Inside the head of a hand sprayer, this part joins bottle, pump and trigger. Heights are from the top face of the pump's flange (30.2 across, 2.6 thick), offsets from the bottle's axis. The bottle's SPI 33-400 thread is 32 over its crest, pitch 4.23, with its lip 3.6 below. The pump's outlet, 5.1 across and 6.5 long, rises 8.5 in front; liquid must reach a spout with an equal leg, whose shoulder sits 60.9 up. A plunger with a stem of 7 works 3 behind, with a return spring of 10.4 and a cross head 5 wide and 23.6 long, which starts 64.9 up and needs guiding 5.2 down. The trigger turns 68.9 up and 15.5 behind, on arms 18.5 apart inside and 2.6 thick, and pulls there with 134 N, mostly upward, for 10,000 strokes; it needs a stop at rest. A shroud round it all has a window 22.2 wide for the trigger, to be closed behind the paddle, with its sill 7.6 below; it snaps on 1.55 up by two side ribs 37.3 apart, and takes the screwing torque in a 7.2 notch in the sill. A cover stands on this part 70.7 up, and its jaws clip under the pivot, 66.9 up. 2,000,000 a year; water, 5 to 40 °C.

One piece keeps thread, pump and pivot in line, and at this volume it is injection-moulded in PP. The collar's thread is 0.8 deep, so that it strips off a plain core; it still engages the bottle by 0.65 a side. The flange presses into a 30.1 recess under a 1.8 deck, with a groove for a ring barb.

Above stands a tower with 1.6 walls, 17.7 wide, which fits between the arms. Slots 5.2 wide guide the plunger's head. The pivot pins are 4 across: 67 N each at 1.7 from the wall gives 18 MPa. A haunch below them leads the pull into the tower's back. Ramps on the pins' ends spread the trigger's arms at assembly.

The riser is 60.9 long with a bore that narrows to 2.6 halfway, cored from both ends. Its 5.0 sockets hold the two 5.1 legs by a 0.1 press. A lintel in front stops the trigger at rest, and a leaning apron stands behind its paddle.

The part in FreeCAD (millimetres):

```python
"""Housing. Heights (_Z) are above the bottle's foot, so that the top face of the pump's flange lies at 115.1 (DECK_Z); places (_Y) are behind the bottle's axis."""

import FreeCAD as App
import Part
from FreeCAD import Vector
from math import cos, radians, sin, tan

DRAFT = 0.6
SLOPE = tan(radians(DRAFT))
WALL = 1.4
PLAY = 0.2  # between moulded faces that pass each other
GRIP = 0.1  # on the diameter of press fits
RING = 0.12  # height of the ring barbs that keep press fits from working loose
THREAD_D = 32
PITCH = 4.23
TURNS = 1.25
LIP_Z = 111.5
THREAD_FLAT, THREAD_Z = 0.4, LIP_Z - 2.4 - TURNS * PITCH
GASKET_T = 1.5
GASKET_SQUEEZE = 0.5
SILL_Z = 107.5
LUG_R = 19.1
KEY_W = 7
KEY_Y = -21.5
KEY_Z = SILL_Z - 3.4
PUMP_Y = 3
FLANGE_D, FLANGE_T, FLANGE_BARB, SEAL_Z = 30.2, 2.6, 0.65, LIP_Z + GASKET_T - GASKET_SQUEEZE
DECK_Z = SEAL_Z + FLANGE_T  # underside of the housing's deck, against which the bottle's neck clamps the pump body's flange
SEAT_Z = DECK_Z + 1.8  # its top, where the return spring stands
STEM_D = 7
RISER_Y, RISER_BORE, RISER_TOP_Z, SPIGOT_D, SPIGOT_L = -8.5, 2.6, 176, 5, 6.5
RISER_L = RISER_TOP_Z - DECK_Z
PIVOT_Y = 15.5
PIVOT_Z = 184
PIN_D = 4
PIN_SPAN = 23.6
SWING = 24
STOP_Y = -16.8
STOP_Z = 172
STOP_L = 3.2
LEDGE_X = 6.3
CAM_R, CAM_ARM, CAM_RISE = 10, PIVOT_Y - PUMP_Y, 3.5  # its centre lies before and above the pivot at half stroke
HEAD_W = 5
GUSSET_H = 9
TILT = radians(SWING / 2)  # from rest to half stroke
STROKE = 2 * CAM_ARM * sin(TILT)
HEAD_Z = PIVOT_Z + STROKE / 2 + CAM_RISE * cos(TILT) - CAM_R
JAW_Y, CHIN_Z = PIVOT_Y + PIN_D / 2 + 0.1, PIVOT_Z - PIN_D / 2  # of the cover's clips
APRON_Y, APRON_LEAN, APRON_W, APRON_TOP_W, APRON_STEP_Z, APRON_Z = -18.4, 3, 17, 11.6, 145, 160
COLLAR_D, COLLAR_BORE, COLLAR_Z = 35.2, 32.3, 101
COLLAR_THREAD = 0.8  # lower than the 1.2 of an SPI cap from an unscrewing core, so that it strips
TOWER_W, TOWER_WALL, TOWER_FRONT, TOWER_Z = 17.7, 1.6, -6.6, PIVOT_Z + PIN_D / 2 - 0.2
HAUNCH_Y, HAUNCH_Z = PIVOT_Y + 1, CHIN_Z - 6  # reach and foot of the haunch under the pivot bar
SPIGOT_BARB = 1.6


def mirrored(*corners):
    """The corners of an outline from those of its right half."""
    return [*corners, *[(-u, v) for u, v in corners[::-1] if u]]


def loop(points):
    """A closed wire through the points."""
    return Part.makePolygon([*points, points[0]])


def level(z, corners):
    """A horizontal wire through the corners, at height z."""
    return loop([Vector(x, y, z) for x, y in corners])


def prism(points, way):
    """Extrudes the outline through the points by the vector way."""
    return Part.Face(loop(points)).extrude(way)


def slab(corners, reach):
    """Extrudes (y, z) corners to both sides of the middle plane."""
    return prism([Vector(-reach, y, z) for y, z in corners], Vector(2 * reach, 0, 0))


def drafted(corners, reach):
    """A slab with a convex outline that narrows to both sides by the draft."""
    middle = [Vector(0, y, z) for y, z in corners]
    narrow = []
    for i, corner in enumerate(middle):
        a = (corner - middle[i - 1]).normalize()
        b = (middle[(i + 1) % len(middle)] - corner).normalize()
        narrow.append(corner + (b - a) * (SLOPE * reach / a.cross(b).Length))
    side = Vector(reach, 0, 0)
    return Part.makeLoft([loop([p - side for p in narrow]), loop(middle), loop([p + side for p in narrow])], True, True)


def turn(*profile, y=0):
    """Revolves (radius, height) corners about the upright axis at y."""
    face = Part.Face(loop([Vector(0, y - u, v) for u, v in profile]))
    return face.revolve(Vector(0, y, 0), Vector(0, 0, 1), 360)


def barb(d, crest, way=1, y=0):
    """The ring barb on a plug of diameter d, or its groove in a socket; the flank that holds lies that way, at 30 degrees to strip"""
    root, tip = d / 2 - 0.2, d / 2 + RING
    return turn((root, crest - way * 1.9), (tip - 0.02, crest - way * 0.4), (tip, crest), (root, crest + way * 0.55), y=y)


def thread(root, crest, z):
    """A right-handed ridge with 30 degree flanks, from height z upward."""
    tip = THREAD_FLAT / 2
    base = tip + abs(crest - root) * tan(radians(30))
    helix = Part.Wire(Part.makeHelix(PITCH, TURNS * PITCH, root))
    profile = loop([Vector(root, 0, -base), Vector(crest, 0, -tip), Vector(crest, 0, tip), Vector(root, 0, base)])
    ridge = helix.makePipeShell([profile], True, True)
    ridge.translate(Vector(0, 0, z))
    return ridge


def tower_room():
    """The hollow of the tower, in which plunger and return spring stand; above the riser it is open to the front."""
    half, front, grow = TOWER_W / 2 - TOWER_WALL, TOWER_FRONT + TOWER_WALL, SLOPE * (TOWER_Z - SEAT_Z)
    foot = level(SEAT_Z, mirrored((half - grow, front + grow), (half - grow, PUMP_Y + 7.5)))
    head = level(TOWER_Z, mirrored((half, front), (half, PIVOT_Y - PIN_D / 2)))
    gap = mirrored((half - 0.15, RISER_TOP_Z), (half - 0.03, TOWER_Z))
    return Part.makeLoft([foot, head], True).fuse(prism([Vector(x, 0, z) for x, z in gap], Vector(0, -14, 0)))


def apron():
    """The leaning plate that closes the window; it narrows where the trigger passes. A hard squeeze flexes the paddle 3 degrees further, onto it."""
    half = APRON_W / 2
    face = mirrored((half + 1, SILL_Z), (half + 1, APRON_STEP_Z - 2), (APRON_TOP_W / 2, APRON_STEP_Z + 6), (APRON_TOP_W / 2, APRON_Z))
    corners = mirrored((0, 0), (half, 0.15), (half, WALL), (0, WALL + 0.15))
    plate = prism([Vector(x, y, -2) for x, y in corners], Vector(0, 0, APRON_Z - SILL_Z + 4))
    plate.Placement = App.Placement(Vector(0, APRON_Y, SILL_Z), App.Rotation(Vector(1, 0, 0), -APRON_LEAN))
    return plate.common(prism([Vector(x, 0, z) for x, z in face], Vector(0, -COLLAR_D, 0)))


r, bore, half, pin, end = COLLAR_D / 2, COLLAR_BORE / 2, TOWER_W / 2, PIN_D / 2, PIN_SPAN / 2
crest, foot = bore - COLLAR_THREAD, DECK_Z + 1
socket, boss, pipe, mouth = SPIGOT_D / 2, SPIGOT_D / 2 + WALL, RISER_BORE / 2 + TOWER_WALL, RISER_BORE / 2 + 0.3

# collar and deck, with the recess for the pump body's flange
housing = turn(
    (bore + 0.1, COLLAR_Z), (r - 0.4, COLLAR_Z), (r, COLLAR_Z + 1), (r, SEAT_Z - 0.2), (half - 1, SEAT_Z), (0, SEAT_Z), (0, DECK_Z),
    ((FLANGE_D - GRIP) / 2 - SLOPE * FLANGE_T, DECK_Z), ((FLANGE_D - GRIP) / 2, SEAL_Z), (bore - 0.05, SEAL_Z),
)
housing = housing.cut(barb(FLANGE_D - GRIP, SEAL_Z + FLANGE_BARB, -1))

# its ridge bears on the lower flank of the bottle's SPI 33-400 thread
housing = housing.fuse(thread(bore + 0.3, crest, THREAD_Z - THREAD_FLAT - (THREAD_D / 2 - crest) * tan(radians(30)) - 0.02))

lug = prism(
    [Vector(r - 0.5, -1.5, COLLAR_Z + 1), Vector(LUG_R, -1.5, KEY_Z + 1),
     Vector(LUG_R, -1.5, SEAT_Z - 0.3), Vector(r - 0.5, -1.5, SEAT_Z - 0.3)],
    Vector(0, 3, 0),
)
housing = housing.fuse(lug).fuse(lug.mirror(Vector(0, 0, 0), Vector(1, 0, 0)))  # the shroud snaps over these

# the apron's foot, with a key that lies in the shroud's sill
key = slab(
    [(KEY_Y, KEY_Z), (-bore - 0.2, KEY_Z), (-bore - 0.2, DECK_Z), (APRON_Y + 1, DECK_Z),
     (APRON_Y + 1, SILL_Z), (KEY_Y, SILL_Z)],
    KEY_W / 2,
)
housing = housing.fuse(key)

# the tower's back leans out, and swells to a haunch that takes the pivot bar's pull
backs = ((foot, PUMP_Y + 9), (HAUNCH_Z, PIVOT_Y - 0.8), (CHIN_Z + 0.5, HAUNCH_Y), (TOWER_Z, PIVOT_Y - 0.4))
levels = [(z, half - SLOPE * (TOWER_Z - z), back) for z, back in backs]
tower = Part.makeLoft(
    [level(z, mirrored((0, TOWER_FRONT - 0.15), (x, TOWER_FRONT), (x, back), (0, back + 0.15))) for z, x, back in levels],
    True,
    True,
)
housing = housing.fuse(tower)

bar = [(-end, 0), (-end, pin), (-half - 0.2, pin), (0, pin + 0.1), (half + 0.2, pin), (end, pin), (end, 0)]
pivot = Part.Face(loop([Vector(x, PIVOT_Y, PIVOT_Z - v) for x, v in bar]))
pivot = pivot.revolve(Vector(0, PIVOT_Y, PIVOT_Z), Vector(1, 0, 0), 360)
housing = housing.fuse(pivot)

chin = drafted(
    [(PIVOT_Y - 1, CHIN_Z + 0.05), (JAW_Y - 0.1, CHIN_Z + 0.05), (JAW_Y - 0.1, PIVOT_Z), (PIVOT_Y - 1, PIVOT_Z)],
    half - PLAY,
)
housing = housing.fuse(chin)  # a square edge for the cover's jaws

for side in (-1, 1):  # ramps spread the trigger's arms
    corners = [(side * (end - 0.9), -pin - 0.1), (side * (end + 0.1), -pin - 0.1), (side * (end + 0.1), -0.6)]
    ramp = prism([Vector(x, PIVOT_Y + y, PIVOT_Z - PIN_D) for x, y in corners], Vector(0, 0, 2 * PIN_D))
    housing = housing.cut(ramp)

riser = turn(
    (0, foot), (boss, foot), (boss, DECK_Z + SPIGOT_L + 1), (pipe, DECK_Z + SPIGOT_L + 3), (pipe, RISER_TOP_Z - SPIGOT_L - 3),
    (boss, RISER_TOP_Z - SPIGOT_L - 1), (boss, RISER_TOP_Z), (0, RISER_TOP_Z), y=RISER_Y,
)
housing = housing.fuse(riser).fuse(apron())

web = [(APRON_Y + 1 + tan(radians(APRON_LEAN)) * (z - SILL_Z), z) for z in (STOP_Z + 1, foot)]
housing = housing.fuse(slab([*web, (RISER_Y, foot), (RISER_Y, STOP_Z + 1)], 0.5))

# the lintel against which the trigger rests
under, over, brow = STOP_Z - SLOPE * LEDGE_X, STOP_Z + 2.8, STOP_Y - STOP_L
lintel = drafted(
    [(TOWER_FRONT + 0.5, under), (STOP_Y, under), (brow, under + STOP_L * tan(TILT + SLOPE)),
     (brow, over), (TOWER_FRONT + 0.5, over)],
    half - 0.4,
)
housing = housing.fuse(lintel).cut(tower_room())

slot_r, slot_z = (HEAD_W + PLAY) / 2, HEAD_Z - STROKE - GUSSET_H + 2
front, back = Vector(-TOWER_W, PUMP_Y - slot_r, slot_z), Vector(-TOWER_W, PUMP_Y + slot_r, slot_z)
rise = Vector(0, 0, TOWER_Z + 1 - slot_z)
arc = Part.Arc(front, Vector(-TOWER_W, PUMP_Y, slot_z - slot_r), back).toShape()
sides = Part.makePolygon([back, back + rise, front + rise, front])
guide = Part.Face(Part.Wire([arc, *sides.Edges])).extrude(Vector(2 * TOWER_W, 0, 0))
housing = housing.cut(guide)  # guides the plunger's head

stem = Part.makeCylinder((STEM_D + 1) / 2, SEAT_Z - DECK_Z, Vector(0, PUMP_Y, DECK_Z))
housing = housing.cut(stem)

for z, way in ((DECK_Z, 1), (RISER_TOP_Z, -1)):  # the riser is cored from both ends
    bore_line = [(0, 0), (socket + 0.3, 0), (socket, 0.5), (socket - SLOPE * (SPIGOT_L - 0.4), SPIGOT_L + 0.1),
                 (mouth, SPIGOT_L + 0.6), (RISER_BORE / 2, RISER_L / 2), (0, RISER_L / 2)]
    housing = housing.cut(turn(*[(u, z + way * v) for u, v in bore_line], y=RISER_Y))
housing = housing.cut(barb(SPIGOT_D, RISER_TOP_Z - SPIGOT_BARB, y=RISER_Y))

result = housing.removeSplitter()
Part.show(result)
```
